This piece joins a double-deck rotor arm to the side wall of a quadcopter. Datum: the centre of its face against the wall.

An arm plate lies above it and another below, each 1.5 mm thick. Both plates also have tabs in the wall, in slots 1.55 mm high whose mid-lines are 13.5 mm apart. The block spaces the plates, so it must let all tabs enter. Each plate is held by two M2 × 6 screws, 10 mm ahead of and behind the datum and 2.25 mm out from the wall.

Two tie rods end behind the wall at the block's half height, 6.5 mm ahead and behind. M2 screws from outside pull the block toward them. The rotors lift with 10 N, 84 mm out from the wall. Yearly need: 4,000.

The height is the one close size. Slots 13.5 mm apart, with 1.5 mm plates, want 12 mm between the plates, and 0.05 mm of play in each slot allows 11.95 to 12.05 mm. I ask for 12 ± 0.03 mm and mill it.

The rest can stay plain. The block is sawn 25 mm long from drawn 6061-T6 flat bar, whose 4.5 mm thickness is left as it comes. That puts the upright holes in the middle, with 1.25 mm of metal on each side of an M2 thread.

The two upright holes are tapped right through, so one hole serves the screws from above and below, with 4.5 mm of thread each. Their mouths are countersunk to 2.3 mm. Two 2.2 mm holes run across at half height for the tie screws and clear the tapped holes by 1.4 mm. Aluminium suits this better than plastic, since the threads come undone with every arm repair.

CAD program (build123d, mm):

```python
"""Root block. Two holes tapped M2 from both edges for the arm plates, and two clearance holes across for the tie rods' screws.

The origin is the middle of the block, 2.25 mm out from the wall; x runs square to the wall, y ahead and behind, z up.
"""

from build123d import *

M2 = 2.0
M2_CLEAR = 2.2
M2_MOUTH = 2.3  # countersink of a tapped hole
DECK_GAP = 12
BLOCK_LONG = 25
BLOCK_THICK = 4.5
BLOCK_SCREWS_APART = 20
BLOCK_RODS_APART = 13  # two tie rods at half height

with BuildPart() as block:
    Box(BLOCK_THICK, BLOCK_LONG, DECK_GAP)
    for face in (Plane.XY.offset(DECK_GAP / 2), Plane((0, 0, -DECK_GAP / 2), x_dir=(1, 0, 0), z_dir=(0, 0, -1))):
        with Locations(face), GridLocations(0, BLOCK_SCREWS_APART, 1, 2):
            CounterSinkHole(M2 / 2, M2_MOUTH / 2, DECK_GAP, 90)
    with Locations(Plane.YZ), GridLocations(BLOCK_RODS_APART, 0, 2, 1):
        Hole(M2_CLEAR / 2)

result = block.part
```
